The driver climbs to the filler of a vineyard sprayer on a step that pulls out from under the frame. Two guides, 80 a year in all, hold its two bars, which are 30 mm square and slide 200 mm. Each guide hangs under a rail 80 mm wide, whose corners are rounded to 20 mm, so that only the middle 40 mm of its underside is flat. The guide's mouth lies level with the rail's outer side. With the step out, the middle of the tread is 300 mm outside the mouth, and a person's 1,000 N may rest on one bar alone. In one of the two guides an M10 hand screw from below, in a nut welded under the guide, locks the bar close to the mouth. Mud and spray get in.

The bar needs a straight, loose socket that mud can leave again. Square S355 tube, 40x40x4, has a 32 mm bore and so 1 mm of room on each side of the bar; both ends stay open.

Length sets the forces. At 260 mm the bar's tail pushes up with 1,000 x 300/260 = 1.15 kN. The flat of the rail ends 60 mm from the mouth, so the guide sticks out 200 mm beyond it and sees 231 N m, or 42 MPa on the 5,500 mm³ that the tube has with its rounded corners. A shorter guide would raise the tail force and wear faster.

It is sawn to length, with one drilled hole: 11 mm, in the lower wall, 25 mm from the mouth, to let the hand screw through to the bar. Both guides have it, so that they are one part.

The model, in build123d:

```python
"""Step guide. z runs inward from its mouth, y up."""

import math
from build123d import *

X, Y, Z = Vector(1, 0, 0), Vector(0, 1, 0), Vector(0, 0, 1)
CLEAR = {4: 4.2, 5: 5.5, 6: 6.6, 8: 9, 10: 11, 12: 13.5, 16: 17.5, 20: 22}
STEP_GUIDE = (40, 40, 4)
STEP_GUIDE_L, STEP_SCREW_AT = 260, 25


def sin(angle):
    return math.sin(math.radians(angle))


def cos(angle):
    return math.cos(math.radians(angle))


def around(radius, count, start=0):
    return [(radius * cos(start + 360 * k / count), radius * sin(start + 360 * k / count)) for k in range(count)]


def outline(corners):
    """The face inside corners (x, y) or (x, y, radius)."""
    arcs = []
    for k, corner in enumerate(corners):
        before, here, after = (Vector(*p[:2]) for p in (corners[k - 1], corner, corners[(k + 1) % len(corners)]))
        radius = corner[2] if len(corner) > 2 else 0
        u, v = (before - here).normalized(), (after - here).normalized()
        half = u.get_angle(v) / 2
        leg = radius * cos(half) / sin(half)
        arcs.append((here + u * leg, here + (u + v).normalized() * (radius / sin(half) - radius), here + v * leg))
    edges = []
    for (start, middle, end), following in zip(arcs, arcs[1:] + arcs[:1]):
        if (end - start).length > 1e-6:
            edges.append(Edge.make_three_point_arc(start, middle, end))
        if (following[0] - end).length > 1e-6:
            edges.append(Edge.make_line(end, following[0]))
    face = Face(Wire(edges))
    return face if face.normal_at().Z > 0 else -face


def rod(start, end, d, sides=0):
    """A cylinder from start to end, or a prism of that many sides and d across its flats."""
    way = Vector(end) - Vector(start)
    seat = Plane(start, z_dir=way)
    if not sides:
        return Solid.make_cylinder(d / 2, way.length, seat)
    return Solid.extrude(seat * outline(around(d / 2 / cos(180 / sides), sides, 180 / sides)), way)


section = STEP_GUIDE
length = STEP_GUIDE_L
through = ()
one_wall = [(-Y, STEP_SCREW_AT, 0, CLEAR[10])]

with BuildPart() as piece:
    with BuildSketch():
        if len(section) == 3:
            width, height, wall = section
            RectangleRounded(width, height, 2 * wall)
            RectangleRounded(width - 2 * wall, height - 2 * wall, wall, mode=Mode.SUBTRACT)
        else:
            Circle(section[0] / 2)
            if len(section) == 2:
                Circle(section[0] / 2 - section[1], mode=Mode.SUBTRACT)
    extrude(amount=length)
    reach = max(section)
    for holes, back in ((through, reach), (one_wall, 0)):
        for way, z, off, d in holes:
            centre = Z * z + (Y if way.X else X) * off
            add(rod(centre - way * back, centre + way * reach, d), mode=Mode.SUBTRACT)

result = piece.part
```
